At the end of a drone's arm, this part carries the motor unit and a lamp. Datum: rotor axis on the tube axis; x outward, z up.

- Carbon tube, 40 mm outside, from −x; its end lies at x = 22. One 3.2 mm rivet may enter its side.
- Motor unit: flat underside at z = 22.5, four M4 screws at x = ±15, y = ±18.5, reaching 7.5 mm in.
- Two 5 mm wires and a 3 mm lead leave the tube and turn up into the unit at x = 32.5.
- Lamp at x = 47: a board 39 × 1.6 mm, a lens with a 40.2 mm spigot and a 40 × 1.5 mm O-ring, and two M3 screws at y = ±18, z = 17.5.
- Thrust 216 N, torque 11.4 N·m about the rotor axis.
- The arm is stored hanging, lamp down, in rain.
- 900 a year.

A flat top, a round body and a pinch keel all run straight along the tube, so the part is sawn from a 6061 extrusion and machined from the ends, top and side.

The tube sits 75 mm deep in a 40.05 mm bore. Three M4 screws close a 1.5 mm slit in the 16 mm keel, and the rivet at x = −30 keeps the tube from turning.

The M4 threads for the motor are 8.7 mm deep. Their drill points end just short of the tube bore, so they can't go much deeper. Past the tube's end a 16 × 20 mm window with rounded corners lets the wires turn up.

At the tip a 39.4 mm recess takes the lamp board. In front of it a 42.6 mm seat leaves 1.2 mm round the spigot, which squeezes the 1.5 mm O-ring by a fifth. Water in the hanging arm collects above the board, so a 2.5 mm drain is drilled there, at x = 42.

CAD program (build123d, mm):

```python
"""Pod mount."""

import math
from build123d import *

TUBE_BORE = 40.05  # in every pinched sleeve
CABLE_BORE = 34
M3 = 3
M4 = 4
PITCH = {3: 0.5, 4: 0.7, 5: 0.8, 6: 1}
CLEAR = {3: 3.4, 4: 4.5, 5: 5.5, 6: 6.6}
SLIT, SAW_D = 1.5, 50  # pinch slits and the saw that leaves their run-out
CORNER = 3.5  # milled inside corners
PROFILE_R = 0.8  # corners of extruded sections
LEAD = 0.5  # lead-in chamfers
KEEL_Z = -32.5
PINCH_Z = -27.5
RIVET_HOLE = 3.3
MOUNT_D, MOUNT_X, MOUNT_TOP, MOUNT_STOP = 46, (-53, 47), 22.5, 22
MOUNT_KEEL_W, MOUNT_KEEL_END, MOUNT_PINCH = 16, 29, (-44, -14, 16)
MOUNT_RIVET_X = -30
WINDOW_X, WINDOW, WINDOW_DEPTH = 32.5, (16, 20), 12
POD_SCREWS = [(x, y) for x in (-15, 15) for y in (-18.5, 18.5)]
POD_THREAD = 8.7
LAMP_T = 1.6
LAMP_SEAT = 39.4
DRAIN_X, DRAIN_D = 42, 2.5  # lets rain out of the hanging arm
LENS_SCREWS, LENS_THREAD = [(y, 17.5) for y in (-18, 18)], 6.5
O_SEAT = 42.6
O_DEPTH = 2
sin, cos, tan = (lambda a, f=f: f(math.radians(a)) for f in (math.sin, math.cos, math.tan))


def outline(*corners):
    """A face through corners (x, y) or (x, y, radius)."""
    ends = []
    for before, corner, after in zip(corners[-1:] + corners, corners, corners[1:] + corners[:1]):
        at, radius = Vector(corner[:2]), corner[2] if len(corner) > 2 else 0
        back, on = (Vector(before[:2]) - at).normalized(), (Vector(after[:2]) - at).normalized()
        half = back.get_angle(on) / 2
        ends.append((at + back * (radius / tan(half)), at + (back + on).normalized() * (radius / sin(half) - radius), at + on * (radius / tan(half))) if radius else (at, None, at))
    edges = []
    for (start, middle, end), following in zip(ends, ends[1:] + ends[:1]):
        edges += [Edge.make_three_point_arc(start, middle, end)] if middle is not None else []
        edges += [Edge.make_line(end, following[0])] if (end - following[0]).length > 1e-6 else []
    face = Face(Wire(edges))
    return face if face.normal_at().Z > 0 else -face


def section(*corners):
    """A half section (radius, height) for a revolve about Z."""
    return Plane.XZ * outline(*corners)


def drill(plane, places, d, depth):
    """Bodies of holes that enter the plane at these places and run against its normal."""
    return [Solid.make_cylinder(d / 2, depth, Plane(plane.from_local_coords(at), z_dir=-plane.z_dir)) for at in places]


def tapped(plane, places, d, depth):
    """Blind threads, with the tap drill's run-on and point."""
    core, run = (d - PITCH[d]) / 2, depth + 2 * PITCH[d]
    hole = Solid.revolve(section((0, 0), (d / 2, 0), (d / 2, -depth), (core, -depth), (core, -run), (0, -run - core / tan(59))), 360, Axis.Z)
    return [plane * Pos(*at) * hole for at in places]


def pinch(places, width):
    """Holes across a slit lug, at (x, z): clear from -y to the slit, tapped beyond it."""
    return drill(Plane.XZ.offset(width / 2), places, CLEAR[M4], width / 2) + drill(Plane.XZ, places, M4, width / 2)


def bore_lead(plane, d):
    """The lead-in of a bore that opens in this plane."""
    return Solid.make_cone(d / 2 + LEAD, d / 2 - LEAD, 2 * LEAD, Plane(plane.origin, z_dir=-plane.z_dir))


SAW_Z = -41.5  # path of the slitting saw's arbor
MOUNT_SLIT = (MOUNT_X[0] - 30, MOUNT_KEEL_END - 10)


def slit(start, end):
    """What the saw takes on its way along the keel."""
    return Plane.XZ * Pos((start + end) / 2, SAW_Z) * SlotCenterToCenter(abs(end - start), SAW_D)


MOUNT_PINCH_AT = [(x, PINCH_Z) for x in MOUNT_PINCH]


def mount_section():
    with BuildSketch() as face:
        Circle(MOUNT_D / 2)
        Rectangle(MOUNT_D, MOUNT_TOP + 1, align=(Align.CENTER, Align.MIN))
        Rectangle(MOUNT_KEEL_W, 1 - KEEL_Z, align=(Align.CENTER, Align.MAX))
        fillet(face.vertices().filter_by(lambda v: abs(v.Y) > 1), PROFILE_R)
        Circle(CABLE_BORE / 2, mode=Mode.SUBTRACT)
    return face.sketch


def mount_side():
    return outline((MOUNT_X[0], KEEL_Z, 1.5), (MOUNT_KEEL_END, KEEL_Z, 1.5), (MOUNT_KEEL_END, -MOUNT_D / 2, CORNER), (MOUNT_X[1], -MOUNT_D / 2), (MOUNT_X[1], MOUNT_TOP), (MOUNT_X[0], MOUNT_TOP))


def cable_window():
    return Pos(WINDOW_X, 0) * RectangleRounded(*WINDOW, 4.5)


face, side, cut, window = mount_section(), mount_side(), slit(*MOUNT_SLIT), cable_window()
mouth, tip, top = Plane((MOUNT_X[0], 0, 0), z_dir=(-1, 0, 0)), Plane.YZ.offset(MOUNT_X[1]), Plane.XY.offset(MOUNT_TOP)
with BuildPart() as mount:
    extrude(Plane.YZ.offset(MOUNT_X[0]) * face, amount=MOUNT_X[1] - MOUNT_X[0])
    extrude(Plane.XZ * side, amount=MOUNT_D, both=True, mode=Mode.INTERSECT)
    add(drill(mouth, [(0, 0)], TUBE_BORE, MOUNT_STOP - MOUNT_X[0]) + [bore_lead(mouth, TUBE_BORE)], mode=Mode.SUBTRACT)
    add(drill(tip, [(0, 0)], LAMP_SEAT, O_DEPTH + LAMP_T) + drill(tip, [(0, 0)], O_SEAT, O_DEPTH) + [bore_lead(tip, O_SEAT)], mode=Mode.SUBTRACT)
    add(tapped(tip, LENS_SCREWS, M3, LENS_THREAD) + tapped(top, POD_SCREWS, M4, POD_THREAD), mode=Mode.SUBTRACT)
    extrude(top * window, amount=-WINDOW_DEPTH, mode=Mode.SUBTRACT)
    extrude(cut, amount=SLIT / 2, both=True, mode=Mode.SUBTRACT)
    add(pinch(MOUNT_PINCH_AT, MOUNT_KEEL_W) + drill(Plane.XZ.offset(MOUNT_D / 2), [(MOUNT_RIVET_X, 0)], RIVET_HOLE, MOUNT_D / 2), mode=Mode.SUBTRACT)
    add(drill(Plane.XZ.offset(MOUNT_D / 2), [(DRAIN_X, 0)], DRAIN_D, MOUNT_D / 2), mode=Mode.SUBTRACT)

result = mount.part
```
